An operator leads a robot by hand, holding it just behind the tool. The piece asked for is that grip's body, which is also the last link. z = 0 is where it meets the last joint; sizes in mm.

- Joint: a spigot of 48.9 diameter, 6 high, and a rim of 61. A clamp ring, 80 outside, reaches up to z = 4.2. It grips a flat-backed rim of 61 diameter, 2.5 thick, under a groove of 56.
- A 3 mm pin stands 1.5 out of the spigot at z = 2.5 and sets the angle.
- Tool flange: seat at z = 39.5, pilot 60 diameter and 3 long, four M4 screws on a 67 circle, 6 deep.
- Two button housings on opposite sides, each 58 × 28, with two M3 screws 16 apart, 8 deep, and a wire between them.
- Two M8 sockets, square to those.
- Wires come up through the joint.
- Loads: 65 N m of twist, 140 N by hand. 80 a year.

Joint and flange are round, while the button housings need flat seats. So I turn the body from 6061-T6 tube and then mill its outline and keyway.

The block is 29 mm long and 82 mm across. It has two flat sides, 60 mm wide with corners rounded to 3 mm, for the 58 mm housings, and round sides between them for the sockets. Between the roundings 54 mm are flat, so a housing overhangs by 2 mm at each end, with a gap of up to 0.8 mm under its edge; its screws, 16 mm apart, still draw it onto the flat.

Inside, a bore of 55 mm gives the wires room to branch to four sides. It leaves 13.5 mm of wall behind the flats. The M3 threads are 9.5 mm deep and about 11 with their tips, so they stay blind and no screw can reach a wire. At each flat a 5 mm hole lets the lead through. The sockets get 8 mm holes with flat seats of 15 mm.

At the lower end, rim and groove suit the clamp ring, and a keyway takes the pin. At the upper end a recess of 60 mm, 3.5 mm deep, centres the tool flange. Tumbling breaks the edges that a hand meets.

The part in FreeCAD (millimetres):

```python
"""Handle. z = 0 is the face of the last joint's housing, 4.5 below the brief's z = 0."""

import math
import FreeCAD as App
import Part
from FreeCAD import Vector


PITCH = {2: 0.4, 3: 0.5, 4: 0.7, 5: 0.8, 6: 1.0, 8: 1.25, 10: 1.5, 12: 1.75, 16: 2.0}
LEAD = 0.5  # lead-in chamfer
DOWEL_FIT = 0.02  # a dowel's hole is reamed so much under size in one piece, and so much over in the other
GAP = 1  # running gap at each joint line


class LINK_KEY:
    """A pin in the spigot, and the depth and length of its keyway in the link."""
    d = 3
    way = (2.5, 4.5)


LEAD_HOLE = 5


class SMALL:
    """One size of joint cartridge."""
    ring = 80  # outside of the joint line
    ring_w = 8
    rim = 61  # outside of the two rims that the ring clamps
    grip = (2.5, 1.4, 2.5)  # their height, and the thickness of the output's and of the link's
    spigot = 49  # pilot of the next link on the output flange

    flange_top = GAP + ring_w
    seam = GAP + (ring_w - 1) / 2
    groove = rim - 2 * grip[0]


class HANDLE:
    block = (15, 44)
    width = 60
    across = 82
    bore = 55
    pilot = 60
    screw = (4, 12, 4, 67)
    tap_depth = 7.5
    wall = 13.5
    socket = 8
    socket_seat = 15


class POD:
    screw = (3, 12)
    pitch = 16
    floor = 4


def middle(pair):
    return (pair[0] + pair[1]) / 2


def half_section(*corners):
    """The half section of a round piece, from corners (diameter, z) or (diameter, z, chamfer)."""
    points, outline = [Vector(c[0] / 2, 0, c[1]) for c in corners], []
    for i, (corner, here) in enumerate(zip(corners, points)):
        beside = points[i - 1], points[(i + 1) % len(points)]
        outline += [here + (p - here).normalize() * corner[2] for p in beside] if len(corner) > 2 else [here]
    return Part.Face(Part.makePolygon(outline + outline[:1]))


def turned(*corners):
    return half_section(*corners).revolve(Vector(0, 0, 0), Vector(0, 0, 1), 360)


def circle_of(count, circle, z=0.0, start=0.0):
    """Places on a bolt circle; their z points up."""
    return [App.Placement(Vector(0, 0, 0), App.Rotation(Vector(0, 0, 1), start + 360 * i / count))
            * App.Placement(Vector(circle / 2, 0, z), App.Rotation()) for i in range(count)]


def round_rim(count, diameter, z, start=0.0):
    """Places round a rim; their z points outward."""
    outward = App.Placement(Vector(0, 0, 0), App.Rotation(Vector(0, 1, 0), 90))
    return [place * outward for place in circle_of(count, diameter, z, start)]


def holes(places, *corners):
    """A hole of this half section at each place, against the place's z."""
    tool = turned(*corners)
    return [tool.transformed(place.toMatrix()) for place in places]


def drill(places, d, depth, above=0.0):
    return holes(places, (0, above), (d, above), (d, -depth), (0, -depth))


def tap_blind(places, thread, depth, above=0.0):
    core, floor = thread - PITCH[thread], -depth - 2 * PITCH[thread]
    return holes(places, (0, above), (thread, above), (thread, -depth), (core, -depth), (core, floor), (0, floor - 0.3 * core))


def nose_corners(s):
    """The end of a link that stands on an output: its bore, its rim, and the groove for the joint ring."""
    back = s.seam + s.grip[2]
    return [(s.spigot, s.seam, LEAD), (s.rim, s.seam, 0.3), (s.rim, back), (s.groove, back), (s.groove, s.flange_top)]


KEYWAY_W = LINK_KEY.d + DOWEL_FIT


def keyway(s):
    deep, length = LINK_KEY.way
    r = KEYWAY_W / 2
    x = deep - r
    slot = Part.Wire([
        Part.LineSegment(Vector(-x, -r, 0), Vector(x, -r, 0)).toShape(),
        Part.Arc(Vector(x, -r, 0), Vector(deep, 0, 0), Vector(x, r, 0)).toShape(),
        Part.LineSegment(Vector(x, r, 0), Vector(-x, r, 0)).toShape(),
        Part.Arc(Vector(-x, r, 0), Vector(-deep, 0, 0), Vector(-x, -r, 0)).toShape(),
    ])
    way = Part.Face(slot).extrude(Vector(0, 0, length + 1))
    return way.translated(Vector(s.spigot / 2, 0, s.seam - 1))


POD_TAP_DEPTH = POD.screw[1] - POD.floor + 1.5


def handle_screws(z):
    return circle_of(HANDLE.screw[2], HANDLE.screw[3], z)


def pod_places():
    """x across the pod, y along the tool's axis, z outward."""
    return [App.Placement(Vector(0, side * HANDLE.across / 2, middle(HANDLE.block)),
                          App.Rotation(Vector(-side, 0, 0), Vector(0, 0, 1), Vector(0, side, 0), "ZXY")) for side in (1, -1)]


def pod_screws(z):
    return [App.Placement(Vector(side * POD.pitch / 2, 0, z), App.Rotation()) for side in (1, -1)]


def socket_places():
    return round_rim(2, SMALL.ring, middle(HANDLE.block))


def handle_outline():
    """A rounded rectangle with a round belly on each side, blended into it."""
    x, r = HANDLE.width / 2, HANDLE.across / 2
    corner, blend = 3, 6
    # the blend touches the rectangle's side and the round
    centre = Vector(x + blend, math.sqrt((r + blend) ** 2 - (x + blend) ** 2), 0)
    touch = centre * (r / (r + blend))
    inward = ((touch - centre).normalize() + Vector(-1, 0, 0)).normalize()
    bulge = corner * math.sqrt(0.5)
    upper = [touch, centre + inward * blend, Vector(x, centre.y, 0),
             Vector(x, r - corner, 0), Vector(x - corner + bulge, r - corner + bulge, 0), Vector(x - corner, r, 0)]
    lower = [Vector(p.x, -p.y, 0) for p in upper]

    half = [Part.Arc(lower[0], Vector(r, 0, 0), upper[0])]
    for p in (upper, lower):
        half += [Part.Arc(p[0], p[1], p[2]), Part.LineSegment(p[2], p[3]), Part.Arc(p[3], p[4], p[5])]
    half.append(Part.LineSegment(upper[5], Vector(corner - x, r, 0)))

    edges = [curve.toShape() for curve in half]
    edges += [e.rotated(Vector(0, 0, 0), Vector(0, 0, 1), 180) for e in edges]
    return Part.Face(Part.Wire(Part.sortEdges(edges)[0]))


s, (low, top) = SMALL, HANDLE.block
nose = turned(*nose_corners(s), (s.ring, s.flange_top, 0.3), (s.ring, low), (s.spigot, low, LEAD))
block = handle_outline().translated(Vector(0, 0, low)).extrude(Vector(0, 0, top - low))
handle = nose.fuse(block).removeSplitter()
handle = handle.cut(turned((0, low), (HANDLE.bore, low), (HANDLE.bore, top - 3.5), (HANDLE.pilot, top - 3.5), (HANDLE.pilot, top - LEAD), (HANDLE.pilot + 2 * LEAD, top), (0, top)))
handle = handle.cut(keyway(s))
handle = handle.cut(tap_blind(handle_screws(top), HANDLE.screw[0], HANDLE.tap_depth))
handle = handle.cut(tap_blind([pod * p for pod in pod_places() for p in pod_screws(0)], POD.screw[0], POD_TAP_DEPTH))
handle = handle.cut(drill(pod_places(), LEAD_HOLE, HANDLE.wall + 1))
handle = handle.cut(drill(socket_places(), HANDLE.socket, HANDLE.wall + 1))
handle = handle.cut(drill(socket_places(), HANDLE.socket_seat, 0, above=2))

result = handle.removeSplitter()
Part.show(result)
```
